A coloured accent is wanted on the front right corner of an indoor robot's white plastic base, where guests' shoes and cleaning cloths touch it. The base's top is flat, and its corner is an arc of 58 mm radius in plan about an upright axis. Below the top the wall leans outward by 2.3 degrees, and the edge between them is rounded to 4 mm. A notch for sensors begins in the front wall 13 mm outboard of that axis, and the accent must stop short of it. It carries no load but knocks, and 500 are needed a year.

Paint on the edge would chip, so the accent is a separate strip of orange ABS, bonded over the base's edge. It is an angle 1.2 mm thick: one leg lies 6 mm in over the top, the other hangs down the wall, 8.5 mm in all. Its inside follows the 4 mm rounding, so that glue holds it on both faces and the edge itself.

It covers 66 degrees of the arc from the side, and runs on straight for 8 mm along the side. A full quarter would run into the notch; at 66 degrees about 11 mm of the base stays in view before it.

Moulding gives this curved angle in one piece. The outer leg leans with the wall by 2.3 degrees, and both ends slope by 4 degrees, so it leaves the mould straight downward. The gate sits on the lower rim.

CAD program (CadQuery, mm):

```python
"""Right corner strip."""

import math
import cadquery as cq

BASE_R = 58
BASE_TOP = 191
BASE_DRAFT = 2.3
BASE_EDGE = 4
STRIP_H, STRIP_W, STRIP_T, STRIP_ARC, STRIP_TAIL = 8.5, 6, 1.2, 66, 8
tan = lambda degrees: math.tan(math.radians(degrees))
sin = lambda degrees: math.sin(math.radians(degrees))
cos = lambda degrees: math.cos(math.radians(degrees))
flare = lambda z: (BASE_TOP - z) * tan(BASE_DRAFT)  # how far the base's walls stand out at that height


def folded():
    """Section of the strip: sheet that lies on the base's top and wall, bent around its edge."""
    low = STRIP_T - STRIP_H
    wall = BASE_R + flare(BASE_TOP + low)
    bend = BASE_R - BASE_EDGE * tan((90 - BASE_DRAFT) / 2)  # x of the bend's centre
    on_bend = lambda r: (bend + r * cos(BASE_DRAFT), -BASE_EDGE + r * sin(BASE_DRAFT))
    return (
        cq.Workplane("XZ")
        .moveTo(BASE_R - STRIP_W, 0)
        .lineTo(bend, 0)
        .tangentArcPoint(on_bend(BASE_EDGE), relative=False)
        .lineTo(wall, low)
        .lineTo(wall + STRIP_T / cos(BASE_DRAFT), low)
        .lineTo(*on_bend(BASE_EDGE + STRIP_T))
        .tangentArcPoint((bend, STRIP_T), relative=False)
        .lineTo(BASE_R - STRIP_W, STRIP_T)
        .close()
    )


def round_the_corner():
    """The section along the corner and the tail, 1 too long at both ends."""
    arc = folded().revolve(STRIP_ARC + 1, (0, 0), (0, -1))
    return arc.union(folded().extrude(-(STRIP_TAIL + 1)))


def strip_ends(shape):
    """Cut to the strip's length, with ends that slope back."""
    low = STRIP_T - STRIP_H
    tail_end = cq.Plane((0, STRIP_TAIL, low), (1, 0, 0), (0, -1, -tan(4)))
    arc_end = cq.Plane((0, 0, low), (cos(STRIP_ARC), -sin(STRIP_ARC), 0), (sin(STRIP_ARC), cos(STRIP_ARC), -tan(4)))
    for plane in (tail_end, arc_end):
        shape = shape.cut(cq.Workplane(plane).rect(200, 200).extrude(-5))
    return shape


def make_left_corner_strip():
    """On +x, about the axis of the base's corner, with z = 0 on the base's top."""
    return strip_ends(round_the_corner())


left = make_left_corner_strip()
result = left.mirror("YZ")
```
